- Job: the base piece of a robot's floor stand. It is anchored to concrete first, and the stand is then screwed to it and can be lifted off again.
- Datum: ring centre, underside on the floor.
- Stand flange above: 770 mm outside, 620 mm inside, 20 mm thick. Twelve M16 × 40 screws on a 722 mm circle, first at 0 degrees, enter from above.
- Foundation: pad 1,000 mm across, M16 anchors. Their nuts must be reachable with the stand in place.
- The fitter aligns the piece to two crossed floor lines, at 75 and 165 degrees.
- Load: 12,000 N m overturning, 3,000 N m twist, 650 kg weight.
- Foundry floor, dust and wash water; people handle its upper edges.
- 1,800 a year.

The anchors have to lie outside the 770 mm flange and inside the pad. Twelve holes of 17.5 mm on an 816 mm circle do that, halfway between the stand's screws. Overturning then pulls the worst placed anchor with 4 × 12,000 / (12 × 0.816) = 4.9 kN.

An outside of 860 mm leaves 13 mm of steel beyond the holes, and 9 mm at the four that lie behind a notch. The bore is 640 mm.

I plasma-cut it from 25 mm S235 plate. The stand's screws reach 20 mm into it, which is 1.25 diameters of M16 thread, so no nuts are needed under the ring.

Four notches 4 mm deep in the rim, at 75 degrees and every 90 from there, show the floor lines. They come with the same cut. The upper edges of rim and bore get a 1.5 mm chamfer for hands. Holes are drilled in a jig and the ring is painted.

The part in FreeCAD (millimetres):

```python
"""Floor ring."""

import math
import FreeCAD as App
import Part
from FreeCAD import Vector

Z = Vector(0, 0, 1)
ORIGIN = Vector(0, 0, 0)
CLEAR = {16: 17.5}


def polar(radius, angle):
    return Vector(radius * math.cos(math.radians(angle)), radius * math.sin(math.radians(angle)), 0)


def ring(circle, count, start=0):
    return [polar(circle / 2, start + 360 * k / count) for k in range(count)]


FLOOR_RING_BORE, FLOOR_RING_D, FLOOR_RING_WIDTH = 640, 860, 25
RISER_CHAMFER = 1.5  # on the plasma-cut edges that a hand meets
RISER_BOLTS = ring(722, 12)
ANCHORS = ring(816, 12, 15)
SIGHT_ANGLES, SIGHT_HALF, SIGHT_DEPTH, FLOOR_R = range(75, 360, 90), 0.5, 4, FLOOR_RING_D / 2  # notches in the rim, by which the ring is set on its lines
RIM_R = FLOOR_R - 1  # each quarter of the rim is an arc that runs out in short tangents at the notches

edges = []
for angle in SIGHT_ANGLES:
    first, last = angle + SIGHT_HALF, angle + 90 - SIGHT_HALF
    centre = polar((FLOOR_R - RIM_R) / math.cos(math.radians(45 - SIGHT_HALF)), angle + 45)
    arc_start = centre + polar(RIM_R, first)
    arc_middle = centre + polar(RIM_R, angle + 45)
    arc_end = centre + polar(RIM_R, last)
    notch_start = polar(FLOOR_R, angle - SIGHT_HALF)
    notch_bottom = polar(FLOOR_R - SIGHT_DEPTH, angle)
    notch_end = polar(FLOOR_R, first)
    edges += [
        Part.LineSegment(notch_start, notch_bottom).toShape(),
        Part.LineSegment(notch_bottom, notch_end).toShape(),
        Part.LineSegment(notch_end, arc_start).toShape(),
        Part.Arc(arc_start, arc_middle, arc_end).toShape(),
        Part.LineSegment(arc_end, polar(FLOOR_R, last)).toShape(),
    ]

piece = Part.Face(Part.Wire(edges)).extrude(Z * FLOOR_RING_WIDTH)
piece = piece.cut(Part.makeCylinder(FLOOR_RING_BORE / 2, FLOOR_RING_WIDTH + 2, ORIGIN - Z))

top_edges = [e for e in piece.Edges if e.CenterOfMass.z > FLOOR_RING_WIDTH - 0.01]
piece = piece.makeChamfer(RISER_CHAMFER, top_edges)

holes = [Part.makeCylinder(16 / 2, FLOOR_RING_WIDTH + 2, spot - Z) for spot in RISER_BOLTS]
holes += [Part.makeCylinder(CLEAR[16] / 2, FLOOR_RING_WIDTH + 2, spot - Z) for spot in ANCHORS]

result = piece.cut(holes)
Part.show(result)
```
